If the supply fails, an operator charges a breaker's springs with a crank and a worm. This wheel passes the worm's motion to the motor shaft through a one-way clutch, and stands still while the motor runs.

Datum: the motor shaft's axis, and the worm's centre plane square to it.

- Steel worm: module 1.5, two starts, left-handed, lead angle 10°, pitch diameter 17.3 mm; its axis crosses at right angles, 31.5 mm away.
- Clutch: a drawn cup, 26 mm outside and 26 mm long, pressed into the wheel.
- Housing: a round pocket of 52 mm diameter, from 8.2 mm on one side of the worm's plane to 20 mm on the other. Its end faces keep the wheel in place.
- Torque at the motor shaft: up to 15.4 N m.
- Used seldom, with little grease. 800 a year.

Centre distance and worm leave a pitch radius of 31.5 - 8.65 = 22.85 mm, which is 30 teeth. The ratio is then 15:1, so the operator needs only about 1.7 N m at the crank.

The wheel rubs on a steel worm with little grease, so it is bronze CuSn12, turned and bored from bar and then hobbed. The tooth force is 15.4 N m / 22.85 mm = 674 N. On teeth 12 mm wide that bends the root with about 674 / (12 x 1.5 x 0.36) = 104 MPa. The teeth are plain helical ones without a throat, so the wheel may float sideways.

The hub is 27.8 mm long, which covers the clutch and leaves 0.4 mm of float in the pocket. Its diameter of 36 mm leaves a 5 mm wall round the clutch, and lies 3 mm below the tooth roots, so the hob runs out freely.

The part in FreeCAD (millimetres):

```python
"""Worm wheel."""

import math
import FreeCAD as App
import Part
from FreeCAD import Vector


def arm(length, angle):
    return Vector(length * math.cos(math.radians(angle)), length * math.sin(math.radians(angle)), 0)


RIGHT = Vector(1, 0, 0)
CUP_PRESS = 0.02  # of a drawn-cup needle bearing or clutch: seat N6
PLATE = 4
PARTITIONS = (-179, -47, 47, 179)
WORM_X = 157
WORM_MODULE = 1.5
WORM_TEETH = 30
WORM_HELIX = -10


def boss(d, start, end):
    return Part.makeCylinder(d / 2, end - start, RIGHT * start, RIGHT)


WORM_PITCH = math.pi * WORM_MODULE / math.cos(math.radians(WORM_HELIX))
WORM_WHEEL_R = WORM_PITCH * WORM_TEETH / 2 / math.pi

mid, wide = WORM_WHEEL_R, 12
pressure = math.atan(math.tan(math.radians(20)) / math.cos(math.radians(WORM_HELIX)))
base, root, crest = mid * math.cos(pressure), mid - 1.25 * WORM_MODULE, mid + WORM_MODULE
twist = math.degrees(wide * math.tan(math.radians(WORM_HELIX)) / mid)


def flank(r):
    roll = math.acos(min(base / r, 1))
    return math.degrees((WORM_PITCH / 4 - 0.08) / mid + math.tan(pressure) - pressure - math.tan(roll) + roll)


# The toothed section, in XY
edges = []
for k in range(WORM_TEETH):
    tooth = 90 - twist / 2 + 360 * k / WORM_TEETH
    rise = [arm(r, tooth - flank(r)) for r in (root, mid, crest)]
    fall = [arm(r, tooth + flank(r)) for r in (crest, mid, root)]
    gap = arm(root, tooth + 180 / WORM_TEETH)
    next_root = arm(root, tooth + 360 / WORM_TEETH - flank(root))
    edges += [
        Part.Arc(*rise).toShape(),
        Part.Arc(rise[-1], arm(crest, tooth), fall[0]).toShape(),
        Part.Arc(*fall).toShape(),
        Part.Arc(fall[-1], gap, next_root).toShape(),
    ]
section = Part.Wire(edges)

# Sweep it up Z, turned by a helix around the straight spine
spine = Part.Wire([Part.makeLine(Vector(0, 0, 0), Vector(0, 0, wide))])
helix = Part.Wire(Part.makeHelix(360 / abs(twist) * wide, wide, mid, 0, twist < 0).Edges)
sweep = Part.BRepOffsetAPI.MakePipeShell(spine)
sweep.setAuxiliarySpine(helix, True, 0)
sweep.add(section, False, False)
sweep.build()
sweep.makeSolid()

# Lay the axis along X: X to Y, Y to Z, Z to X
lay = App.Placement(RIGHT * (-wide / 2), App.Rotation(Vector(1, 1, 1), 120))
wheel = sweep.shape().transformed(lay.toMatrix())

wheel = wheel.fuse(boss(36, -8, PARTITIONS[3] - PLATE / 2 - WORM_X - 0.2))
wheel = wheel.cut(boss(26 - CUP_PRESS, -8, 20))

result = wheel
Part.show(result)
```
